A pool cleaner's head stands on this part, which slides over a thin vinyl liner and lets 6 m³/h of water, leaves and 5 mm grit into the suction tube above. Heights are from the floor, on a vertical axis. The frame's flat underside lies at 33 mm, and below it hangs a neck 88 mm across that ends in a 91 mm barb between 27.2 and 29.8 mm. A sweeping disc must turn freely round the foot: its bore is 139.2 mm, its hub 4.6 mm thick and its underside 9 mm up. The disc is of soft TPU, 80 Shore A, and goes on last, stretched over the foot from below. A 150 g steel hoop of 12 mm bar, 68 mm in mean diameter and spanning 280 degrees, has to be held up against the frame without rattling. A hand can add 100 N from above. The water is chlorinated, and 40,000 feet are made a year.

A part that rubs on a liner, and has to snap over a barb, should be soft but still carry a hand's weight. TPU of 90 Shore A does both, and it is injection moulded. It must be a polyether type, as polyester types hydrolyse in pool water.

The sole is six pads with slots 5.8 mm high between them, just over the grit size. They give about 1,400 mm² at their inner ends. Three windows, 26 mm wide and flaring to 34 mm at the top, add about 1,500 mm² for leaves. At 6 m³/h the mean speed is about 0.6 m/s, so the foot does not throttle the flow.

The disc runs in a groove 5.4 mm high and 138.4 mm across, which leaves 0.4 mm at every face. The flange below reaches 150 mm and the rim above 143.6 mm. Two jaws form this groove, and slides form the windows' flares.

A 3 mm lip fits between barb and frame. Saddles over the pads press the hoop upward with 0.55 mm of squeeze while the foot touches the frame. They also push the foot down by the lip's 0.2 mm of play, until it hangs on the barb, and the 0.35 mm then left still keeps the hoop from rattling. Five of the six carry it, and the last faces its gap.

The model, in build123d:

```python
"""Foot."""

import functools
import math
from build123d import *

SIDE_DRAFT = 0.8
SHUT_OFF = 3
DISC_HUB_T = 4.6
DISC_BORE_R = 69.6
DISC_RISE = 9
HUB_R, HUB_WALL, HUB_TOP_Z = 50, 3.2, 33
RIM_IN_R, RIM_OUT_R, RIM_TOP_Z = 66, 71.8, 16.5
GUSSETS, GUSSET_T, GUSSET_TOP_Z = 6, 2.2, 30
WINDOWS, WINDOW_ANGLE, WINDOW_TOP_W, WINDOW_TOP_Z, WINDOW_CORNER_R = 3, 90, 34, 26, 2.5
WINDOW_LOW_W, WINDOW_FLARE_Z, WINDOW_SPLAY = 26, 18.5, 33  # slides form the flare above the rim and the core the straight jambs below it
TUNNEL_W, TUNNEL_H, TUNNEL_WALL = 16, 8, 2.3  # one between each two windows
SOLE_T, SOLE_R, SOLE_FLANGE_R, SOLE_FLANGE_T = 7.8, 61, 75, 1.6
PAD_W, SLOT_H = 11, 5.8
POCKET_R, POCKET_L, POCKET_W, POCKET_H = 57.5, 13, 4.4, 4.8  # cores out each pad
GROOVE_PLAY, FOOT_LIP_H = 0.4, 3
WEIGHT_D = 12
WEIGHT_R = 34
SADDLE_T, SADDLE_IN_R, SADDLE_TOP_Z, SADDLE_SQUEEZE = 3, 31, 25, 0.6
NECK_R = 44
GROOVE_R, GROOVE_LOW_Z, GROOVE_TOP_Z = DISC_BORE_R - GROOVE_PLAY, DISC_RISE - GROOVE_PLAY, DISC_RISE + DISC_HUB_T + GROOVE_PLAY
TUNNEL_ANGLES = [WINDOW_ANGLE + (k + 0.5) * 360 / WINDOWS for k in range(WINDOWS)]
WEIGHT_Z = HUB_TOP_Z - WEIGHT_D / 2
STANDING = (Align.CENTER, Align.MIN)


def slope(degrees):
    return math.tan(math.radians(degrees))


def half_section(points, origin=0):
    """The face of (radius, station) points, for a revolve about z; a third number rounds that corner. origin is the station of z = 0."""
    face = Face(Wire.make_polygon([(p[0], 0, p[1] - origin) for p in points]))
    for r, station, radius in (p for p in points if len(p) == 3):
        face = face.fillet_2d(radius, [face.vertices().sort_by_distance((r, 0, station - origin))[0]])
    return face


def turned(points, origin=0):
    return Solid.revolve(half_section(points, origin), 360, Axis.Z)


def hub_radius(z):
    return HUB_R + (HUB_TOP_Z - z) * slope(SHUT_OFF)


def foot_window():
    """A window on +x that lets leaves into the foot; its jambs splay outward."""
    jamb_x = HUB_R - 5
    with BuildPart(mode=Mode.PRIVATE) as window:
        for x in (jamb_x - 3, jamb_x + 9):
            low, top = (w / 2 + (x - jamb_x) * slope(WINDOW_SPLAY) for w in (WINDOW_LOW_W, WINDOW_TOP_W))
            jamb = [(low + 0.3, -1), (low, WINDOW_FLARE_Z), (top, WINDOW_TOP_Z + (x - HUB_R) * slope(1))]
            with BuildSketch(Plane.YZ.offset(x)) as opening:
                Polygon(*jamb, *[(-y, z) for y, z in reversed(jamb)], align=None)
                fillet(opening.vertices().group_by(Axis.Y)[-1], WINDOW_CORNER_R)
        loft(ruled=True)
        add(Rot(Z=180) * turned([(0, -2), (hub_radius(-2) + 0.05, -2), (HUB_R + 0.05, HUB_TOP_Z), (0, HUB_TOP_Z)]), mode=Mode.INTERSECT)
    return window.part


def saddle_room():
    """The room over the saddle on +x: a seat for the foot weight, and a notch in the lip for the steel that forms it."""
    wall, top = hub_radius(SADDLE_TOP_Z) - HUB_WALL + 0.2, HUB_TOP_Z + 2
    with BuildPart(mode=Mode.PRIVATE) as room:
        with BuildSketch(Plane.XZ):
            with Locations((WEIGHT_R, WEIGHT_Z + SADDLE_SQUEEZE)):
                Circle(WEIGHT_D / 2 + 0.05)
            Polygon((WEIGHT_R - WEIGHT_D / 2 - 1, SADDLE_TOP_Z), (wall, SADDLE_TOP_Z), (wall + 0.2, top), (WEIGHT_R - WEIGHT_D / 2 - 1.6, top), align=None)
        extrude(amount=SADDLE_T, both=True)
        with BuildSketch(Plane.YZ):
            with Locations((0, top)):
                Trapezoid(SADDLE_T + 2, WEIGHT_D + 4, 90 - SHUT_OFF, rotation=180, align=STANDING)
        extrude(amount=HUB_R, mode=Mode.INTERSECT)
    return room.part


@functools.cache
def make_foot():
    lip_z = HUB_TOP_Z - FOOT_LIP_H
    with BuildPart() as gusset:
        for z, reach, thickness in ((SOLE_T - 1, RIM_IN_R + 0.3, GUSSET_T + 0.4), (SOLE_T + 0.5, RIM_IN_R + 0.3, GUSSET_T + 0.3), (GUSSET_TOP_Z, HUB_R - 0.3, GUSSET_T - 0.4)):
            with BuildSketch(Plane.XY.offset(z)):
                with Locations((HUB_R - 1, 0)):
                    Rectangle(reach - HUB_R + 1, thickness, align=(Align.MIN, Align.CENTER))
        loft(ruled=True)
    with BuildPart() as saddle:
        wall = HUB_R - 1
        with BuildSketch(Plane.XZ):
            Polygon((wall, SLOT_H), (wall, SADDLE_TOP_Z + 1), (SADDLE_IN_R - 0.1, SADDLE_TOP_Z + 1), (SADDLE_IN_R, WEIGHT_Z - WEIGHT_D / 2 - 2.5), align=None)
        extrude(amount=SADDLE_T, both=True)
        with BuildSketch(Plane.YZ):
            with Locations((0, SADDLE_TOP_Z + 2)):
                Trapezoid(SADDLE_T, SADDLE_TOP_Z, 90 - SIDE_DRAFT, rotation=180, align=STANDING)
        extrude(amount=HUB_R, mode=Mode.INTERSECT)
    with BuildPart() as slots:
        Cylinder(SOLE_FLANGE_R + 1, SLOT_H, align=(Align.CENTER, Align.CENTER, Align.MIN))
        for k in range(GUSSETS):
            with BuildSketch(Plane.YZ.rotated((0, 0, k * 360 / GUSSETS)).offset(SADDLE_IN_R)):
                with Locations((0, SLOT_H)):
                    Trapezoid(PAD_W + 1, SLOT_H, 75, rotation=180, align=STANDING)
            extrude(amount=SOLE_FLANGE_R, mode=Mode.SUBTRACT)
    with BuildPart() as foot:
        sole = [(hub_radius(0) - HUB_WALL, 0), (SOLE_R, 0, 8), (SOLE_FLANGE_R, GROOVE_LOW_Z - SOLE_FLANGE_T)]
        groove = [(SOLE_FLANGE_R, GROOVE_LOW_Z - 0.3), (GROOVE_R, GROOVE_LOW_Z), (GROOVE_R, GROOVE_TOP_Z), (RIM_OUT_R, GROOVE_TOP_Z + 0.2)]
        trough = [(RIM_OUT_R - 0.1, RIM_TOP_Z, 1.6), (RIM_IN_R + 0.4, RIM_TOP_Z, 1.6), (RIM_IN_R, SOLE_T, 0.8), (hub_radius(SOLE_T), SOLE_T)]
        lip = [(HUB_R, HUB_TOP_Z), (NECK_R + 0.8, HUB_TOP_Z), (NECK_R, HUB_TOP_Z - 1.2), (NECK_R + 0.05, lip_z), (hub_radius(lip_z) - HUB_WALL, lip_z, 0.8)]
        revolve(half_section(sole + groove + trough + lip), Axis.Z)
        with PolarLocations(0, GUSSETS):
            add(gusset.part)
        # Slots between the pads, a pocket in each pad, and a roofed tunnel over every second slot
        add(slots.part, mode=Mode.SUBTRACT)
        with BuildSketch():
            with PolarLocations(POCKET_R, GUSSETS):
                SlotOverall(POCKET_L, POCKET_W)
        extrude(amount=POCKET_H, taper=2, mode=Mode.SUBTRACT)
        for angle in TUNNEL_ANGLES:
            with BuildSketch(Plane.YZ.rotated((0, 0, angle)).offset(HUB_R - 1)):
                with Locations((0, SOLE_T - 0.5)):
                    Trapezoid(TUNNEL_W + 2 * TUNNEL_WALL + 1, TUNNEL_H + TUNNEL_WALL - SOLE_T + 0.5, 75, align=STANDING)
            extrude(amount=RIM_IN_R - HUB_R + 1.5)
            with BuildSketch(Plane.YZ.rotated((0, 0, angle)).offset(NECK_R)):
                with Locations((0, SLOT_H - 1)):
                    Trapezoid(TUNNEL_W + 2, TUNNEL_H - SLOT_H + 1, 70, align=STANDING)
            extrude(amount=RIM_IN_R - NECK_R - 1, mode=Mode.SUBTRACT)
        with PolarLocations(0, WINDOWS, WINDOW_ANGLE):
            add(foot_window(), mode=Mode.SUBTRACT)
        with PolarLocations(0, GUSSETS):
            add(saddle.part)
            add(saddle_room(), mode=Mode.SUBTRACT)
    return foot.part


result = make_foot()
```
